Two of these bars, one above the other and 121 mm apart, hold a pair of upright 12 mm rods between the sheet cheeks of a lift carriage. The rods stand 36 mm to each side of the middle; the cheeks' inner faces are at 58.5, and M5 screws come through them, one at each end of a bar. Spring clips on the rods keep the bars from being pushed apart. On the lower bar stand two spring guides with flanges of 24 mm diameter, which press down with 231 N in all; the upper bar is the slide's upper stop. An overhanging rack adds 13 N m, which pulls the bars forward and back. There is 16 mm of room in front of the rods' plane and behind it. That makes 1,000 bars a year.

What matters most is that both bars have the same rod spacing, or the slide will bind. So I mill them from 6061 and ream both 12 mm seats in one set-up; one part serves above and below.

The bar is 117 mm long, to fill the space between the cheeks, and 24 wide, so that a spring guide's flange is carried across its full width. At 10 mm high, it is weakest at the rod holes, where 12 mm of width remain. With 115.5 N at each rod, 22.5 mm from the cheek, the stress is at most 115.5 x 22.5 / 200 = 13 N/mm². The rack's 13 N m puts another 107 N on each bar, sideways, where it is stiffer.

Each end has one M5 thread, 10 mm deep, at the middle of its face. The seats have a lead-in for the rods.

CAD program (build123d, mm):

```python
"""Guide bar."""

from build123d import *

SHEET = 1.5
PITCH_OF = {3: 0.5, 4: 0.7, 5: 0.8, 6: 1}
LEAD_IN = 0.5  # chamfer at the seats' mouths
SIDES = (-1, 1)
ROD_D = 12
SHELL_X = 60
SLIDE_X = 36
BAR_X, BAR_W, BAR_H = SHELL_X - SHEET, 24, 10


def outline(corners):
    """A face through corners (x, y) or (x, y, radius)."""
    face = Face(Wire.make_polygon([c[:2] for c in corners]))
    for x, y, radius in (c for c in corners if len(c) == 3):
        face = face.fillet_2d(radius, [face.vertices().sort_by_distance((x, y, 0))[0]])
    return face


def facing(points, way):
    """Places whose z axis points that way."""
    return [Location(Plane(origin=p, z_dir=way)) for p in points]


def tapped(at, way, d, length):
    """A tapped hole that starts at a face and runs that way."""
    return {"male": False, "d": d, "pitch": PITCH_OF[d], "from": list(at), "to": list(Vector(at) + Vector(way) * length)}


def drill_depth(thread):
    return (Vector(thread["to"]) - Vector(thread["from"])).length + 4 * thread["pitch"]


def tap(threads):
    """Cuts tapped holes, each with its tap drill's run-on and point, from the current part."""
    for t in threads:
        start, core = Vector(t["from"]), (t["d"] - t["pitch"]) / 2
        length, depth = (Vector(t["to"]) - start).length, drill_depth(t)
        plane = Plane(origin=start, z_dir=Vector(t["to"]) - start)
        section = outline([(0, 0), (t["d"] / 2, 0), (t["d"] / 2, length), (core, length), (core, depth), (0, depth + core * 0.6)])
        add(Solid.revolve(Plane.XZ * section, 360, Axis.Z).moved(Location(plane)), mode=Mode.SUBTRACT)


def seats(places, d, depth, way=(0, 0, 1)):
    """Cuts flat-bottomed seats with a lead-in from the current part; way points out of the mouth."""
    section = outline([(0, 0), (d / 2 + LEAD_IN, 0), (d / 2, -LEAD_IN), (d / 2, -depth), (0, -depth)])
    for place in facing(places, way):
        add(Solid.revolve(Plane.XZ * section, 360, Axis.Z).moved(place), mode=Mode.SUBTRACT)


BOTTOM = (Align.CENTER, Align.CENTER, Align.MIN)
SLIDE_RODS = [(s * SLIDE_X, 0) for s in SIDES]
BAR_THREADS = [tapped((s * BAR_X, 0, BAR_H / 2), (-s, 0, 0), 5, 10) for s in SIDES]

with BuildPart() as bar:
    Box(2 * BAR_X, BAR_W, BAR_H, align=BOTTOM)
    seats([(x, y, BAR_H) for x, y in SLIDE_RODS], ROD_D, BAR_H)
    tap(BAR_THREADS)

result = bar.part
```
